- A pair of these crossbars, 76 mm apart, carries the winch of a small electric barrow.
- Measured from the bar's middle, on its axis: two 25 mm round frame tubes run past its ends, square to it, at -122 and +122.
- The winch's flat base plate lies on top. Its M8 bolts come up through the bar at -90 and +34, each inside a steel sleeve 12 mm in diameter and 30 mm long.
- The rope pulls 9 kN square to the bars, 52 mm above their top. Each bar takes 4.5 kN of it sideways, and the couple presses one bar down and lifts the other by 6.2 kN.
- Exposed to mud and water.
- 200 needed a year.

The sleeves are 30 mm long and must end flush, so the bar is 30 mm high. I choose 30 x 30 x 2 square tube in S355, because the load comes from above and from the side.

The worst section is at the +34 bolt. Taking the ends as hinged, the lift bends it by 209 N m and the side pull by 153. With the bolt hole taken out of both walls, that makes about 170 + 84 = 254 MPa at a corner. The welded ends will ease it.

The tube is sawn to 234 mm and coped at both ends to sit round the frame tubes. The sleeve holes are 12.2 mm, opened to a 15 mm bevel on both faces. The weld lies in the bevel and is dressed flush, so the base plate sits flat. The sleeves take the bolts' clamping, which would otherwise crush a 2 mm wall.

The part in CadQuery (millimetres):

```python
"""Winch bar."""

import cadquery as cq

SIDES = (-1, 1)
TUBE = 25
COPE_BACK = 5  # a coped end stops this short of the other tube's axis
BEARER_Y = 122
SLEEVE_HOLE = 12.2
SLEEVE_BEVEL = 15
WINCH_FEET_Y = (-90, 34)
WINCH_BAR = (30, 30, 2)


def box_tube(size, length):
    """Box section along x, centred."""
    w, h, wall = size
    corner_r = 1.5 * wall
    outer = cq.Workplane("XY").box(length, w, h).edges("|X").fillet(corner_r)
    inner = (
        cq.Workplane("XY")
        .box(length, w - 2 * wall, h - 2 * wall)
        .edges("|X")
        .fillet(corner_r - wall)
    )
    return outer.cut(inner)


# The tubes that the coped ends fit on
copes = (
    cq.Workplane("XZ")
    .pushPoints([(s * BEARER_Y, 0) for s in SIDES])
    .circle(TUBE / 2)
    .extrude(2 * TUBE, both=True)
)

bar = box_tube(WINCH_BAR, 2 * (BEARER_Y - COPE_BACK)).cut(copes)

for s in SIDES:
    face = cq.Plane(origin=(0, 0, s * WINCH_BAR[1] / 2), xDir=(1, 0, 0), normal=(0, 0, s))
    bar = (
        bar.copyWorkplane(cq.Workplane(face))
        .pushPoints([(y, 0) for y in WINCH_FEET_Y])
        .cskHole(SLEEVE_HOLE, SLEEVE_BEVEL, 90, depth=WINCH_BAR[1] / 2)
    )

result = bar
```
